The last gear of a slim servo turns the arm, drives the angle sensor and stops the travel. Depths are from the case's top face, on the gear's axis. It must stand 3 mm proud with a 25-tooth spline, 4.9 mm across, for an M2.5 arm screw. It runs in ball bearings of 5 x 8 x 2 mm (top at 0.8) and 2.5 x 6 x 1.8 mm (top at 13.0). A 9-tooth pinion, module 0.4, shift +0.35, drives it at 5.64 mm centres and 19:9, between depths 3.1 and 6.6. Below that, wheels on the pinion's shaft sweep to 1.62 mm from this axis, and the case walls stand 4.15 mm away on each side. A sensor shaft, 1.2 mm thick with one flat, comes up from below to depth 12.9. It is slit into two prongs, which spring apart and take up the play in a 1.25 mm socket. Case buttresses, from 3 mm radius outward and depth 8.3 downward, must stop it at 95 degrees each way. Stall torque is 0.59 N m; 30,000 a year.

Teeth, spline, stop and sensor drive must keep their angles to each other, so they are one piece. Metal injection moulding forms them together, which suits 30,000 a year. The blank is then drilled and tapped, hardened, ground on its journals and plated.

The last mesh carries 0.59 N m / 3.57 mm = 165 N, so the material is 42CrMo4 at 50 HRC. The 19 teeth have a 3 mm face and rounded roots. They measure 8.1 mm over the tips, about 0.1 mm from each wall, and are thinned by 0.04 mm to leave room for the plating.

Below the teeth the tail is only 2.9 to 3.0 mm thick, which clears the passing wheels by about 0.1 mm. It steps down to 2.49 mm for the lower bearing, with 0.2 mm of end play.

The stop lug reaches 4 mm from the axis and runs down to 12.4, so it meets the buttresses over 4.1 mm of height. A D-shaped socket in the tail takes the sensor's shaft.

The part in FreeCAD (millimetres):

```python
"""Output gear."""

import FreeCAD as App
import Part
from FreeCAD import Vector
from math import acos, asin, cos, pi, radians, sin, sqrt, tan

DRAFT = 0.5
LEAD_IN = 0.3
SPLINE_D, SPLINE_ROOT_D, SPLINE_TEETH, SPLINE_TOP, SPLINE_END, SPLINE_CHAMFER = 4.9, 4.3, 25, 3, -0.5, 0.25
THREAD_D = 2.5
TAP_DRILL_D = 2.05
SINK_D = 2.8
THREAD_DEEP, TAP_DRILL_DEEP = 4.5, 5.6
SHOULDER_D, TAIL_D, TAIL_END, OUTPUT_PLAY = 5.7, 2.9, -15.2, 0.2  # end play between the two bearings
SOCKET_D, SOCKET_FLAT, SOCKET_DEEP, SOCKET_CHAMFER = 1.25, 0.4, 2.7, 0.2  # for the sensor's shaft
LUG_R, LUG_THICK, LUG_END = 4, 1.2, -12.4  # the stop lug under the output's teeth
LUG_CORNER_R = 0.2
UPPER_BORE, UPPER_WIDTH, UPPER_TOP = 5, 2, -0.8
LOWER_BORE, LOWER_TOP = 2.5, -13
JOURNAL_PLAY = 0.01
MODULE, TEETH, SHIFT, TIP_D = 0.4, 19, -0.25, 8.1
THINNED = 0.04  # a mesh's backlash is what both its gears are thinned by; with room for the output's nickel
WHEEL_TOP, WHEEL_FACE = -3.1, 3.0
PRESSURE_ANGLE = 20
ROOT_FILLET = 0.3
SHAFT_CHAMFER = 0.25

ROOT_D = MODULE * (TEETH - 2.5 + 2 * SHIFT)
WHEEL_UNDER = WHEEL_TOP - WHEEL_FACE


def polar(r, angle, z=0):
    return Vector(r * cos(angle), r * sin(angle), z)


def drill_point(d):
    return d / 2 / tan(radians(59))


def moulded_outline():
    """Involute teeth with rounded roots, the first on +X."""
    angle, pitch = radians(PRESSURE_ANGLE), 2 * pi / TEETH
    base, root, tip = MODULE * TEETH / 2 * cos(angle), ROOT_D / 2, TIP_D / 2
    thickness = MODULE * (pi / 2 + 2 * SHIFT * tan(angle)) - THINNED

    def half(r):
        roll = acos(min(base / r, 1))
        return thickness / (MODULE * TEETH) + tan(angle) - angle - tan(roll) + roll

    radii = [base + (tip - base) * (k / 4) ** 1.5 for k in range(5)]
    fillet_r = ROOT_FILLET * MODULE
    turn = asin(fillet_r / (root + fillet_r))  # angle that a root fillet takes up
    foot = (root + fillet_r) * cos(turn)  # radius where it meets the flank

    def flank(at, side):
        """One side of a tooth, from root to tip."""
        start = at + side * half(base)
        centre = polar(root + fillet_r, start + side * turn)
        low, high = polar(root, start + side * turn), polar(foot, start)
        middle = centre + ((low + high) * 0.5 - centre).normalize() * fillet_r
        involute = Part.BSplineCurve()
        involute.interpolate([polar(r, at + side * half(r)) for r in radii])
        return [
            Part.Arc(low, middle, high).toShape(),
            Part.LineSegment(high, polar(base, start)).toShape(),
            involute.toShape(),
        ]

    gap = half(base) + turn
    edges = []
    for at in (k * pitch for k in range(TEETH)):
        edges += flank(at, -1)
        edges.append(Part.Arc(polar(tip, at - half(tip)), polar(tip, at), polar(tip, at + half(tip))).toShape())
        edges += reversed(flank(at, 1))
        edges.append(Part.Arc(polar(root, at + gap), polar(root, at + pitch / 2), polar(root, at + pitch - gap)).toShape())
    return Part.Face(Part.Wire(edges))


def spline_outline(outside_d, z):
    """Straight-sided serrations with a land at tip and root."""
    pitch = 2 * pi / SPLINE_TEETH
    corners = [(SPLINE_ROOT_D, -0.42), (outside_d, -0.13), (outside_d, 0.13), (SPLINE_ROOT_D, 0.42)]
    points = [polar(d / 2, (k + part) * pitch, z) for k in range(SPLINE_TEETH) for d, part in corners]
    return Part.Face(Part.makePolygon(points + points[:1]))


def turned(profile):
    """The half section through (radius, z) points, revolved about Z."""
    points = [Vector(r, 0, z) for r, z in profile]
    section = Part.Face(Part.makePolygon(points + points[:1]))
    return section.revolve(Vector(0, 0, 0), Vector(0, 0, 1), 360)


def lug_outline(z, inset):
    """The lug's rounded rectangle, drawn in by inset on all sides."""
    r = LUG_CORNER_R - inset
    x0, x1, y = LUG_CORNER_R, LUG_R - LUG_CORNER_R, LUG_THICK / 2 - LUG_CORNER_R
    up = Vector(0, 0, 1)
    return Part.Wire([
        Part.makeCircle(r, Vector(x1, y, z), up, 0, 90),
        Part.makeLine(Vector(x1, y + r, z), Vector(x0, y + r, z)),
        Part.makeCircle(r, Vector(x0, y, z), up, 90, 180),
        Part.makeLine(Vector(x0 - r, y, z), Vector(x0 - r, -y, z)),
        Part.makeCircle(r, Vector(x0, -y, z), up, 180, 270),
        Part.makeLine(Vector(x0, -y - r, z), Vector(x1, -y - r, z)),
        Part.makeCircle(r, Vector(x1, -y, z), up, 270, 360),
        Part.makeLine(Vector(x1 + r, -y, z), Vector(x1 + r, y, z)),
    ])


def d_outline(z, d):
    """The flatted section of the sensor's socket, or one that lies evenly inside or outside it."""
    x = SOCKET_FLAT + (d - SOCKET_D) / 2
    y = sqrt((d / 2) ** 2 - x ** 2)
    start, end = Vector(x, y, z), Vector(x, -y, z)
    return Part.Wire([
        Part.Arc(start, Vector(-d / 2, 0, z), end).toShape(),
        Part.LineSegment(end, start).toShape(),
    ])


TAIL_SHOULDER = LOWER_TOP + OUTPUT_PLAY
UPPER_JOURNAL_D, LOWER_JOURNAL_D = UPPER_BORE - JOURNAL_PLAY, LOWER_BORE - JOURNAL_PLAY

c, shoulder = SHAFT_CHAMFER, UPPER_TOP - UPPER_WIDTH
upper, lower = UPPER_JOURNAL_D / 2, LOWER_JOURNAL_D / 2
tail = TAIL_D / 2 + (WHEEL_UNDER - TAIL_SHOULDER) * tan(radians(DRAFT))
shaft = turned([
    (0, SPLINE_END), (SPLINE_D / 2, SPLINE_END), (upper, SPLINE_END - 0.2), (upper, shoulder), (SHOULDER_D / 2, shoulder),
    (SHOULDER_D / 2, WHEEL_TOP), (tail, WHEEL_TOP), (tail, WHEEL_UNDER), (TAIL_D / 2, TAIL_SHOULDER), (lower, TAIL_SHOULDER),
    (lower, TAIL_END + c), (lower - c, TAIL_END), (0, TAIL_END)])
spline_blank = turned([
    (0, SPLINE_END), (SPLINE_D / 2, SPLINE_END), (SPLINE_D / 2, SPLINE_TOP - SPLINE_CHAMFER),
    (SPLINE_D / 2 - SPLINE_CHAMFER, SPLINE_TOP), (0, SPLINE_TOP)])
tapped = turned([
    (0, SPLINE_TOP), (SINK_D / 2, SPLINE_TOP), (THREAD_D / 2, SPLINE_TOP - (SINK_D - THREAD_D) / 2),
    (THREAD_D / 2, SPLINE_TOP - THREAD_DEEP), (TAP_DRILL_D / 2, SPLINE_TOP - THREAD_DEEP),
    (TAP_DRILL_D / 2, SPLINE_TOP - TAP_DRILL_DEEP), (0, SPLINE_TOP - TAP_DRILL_DEEP - drill_point(TAP_DRILL_D))])
serration = spline_outline(SPLINE_D + 0.02, -SPLINE_TOP).extrude(Vector(0, 0, 2 * SPLINE_TOP))
teeth = moulded_outline().translated(Vector(0, 0, WHEEL_UNDER)).extrude(Vector(0, 0, WHEEL_FACE))
lug_inset = (WHEEL_UNDER - LUG_END) * tan(radians(DRAFT))
lug = Part.makeLoft([lug_outline(WHEEL_UNDER, 0), lug_outline(LUG_END, lug_inset)], True, True)
socket = Part.Face(d_outline(TAIL_END, SOCKET_D)).extrude(Vector(0, 0, SOCKET_DEEP))
mouth = Part.makeLoft([
    d_outline(TAIL_END, SOCKET_D + 2 * SOCKET_CHAMFER), d_outline(TAIL_END + LEAD_IN, SOCKET_D)], True, False)

gear = spline_blank.common(serration)
gear = gear.fuse(shaft).removeSplitter()
gear = gear.fuse(teeth).removeSplitter()
gear = gear.fuse(lug).removeSplitter()
gear = gear.cut(tapped).cut(socket).cut(mouth)

result = gear
Part.show(result)
```
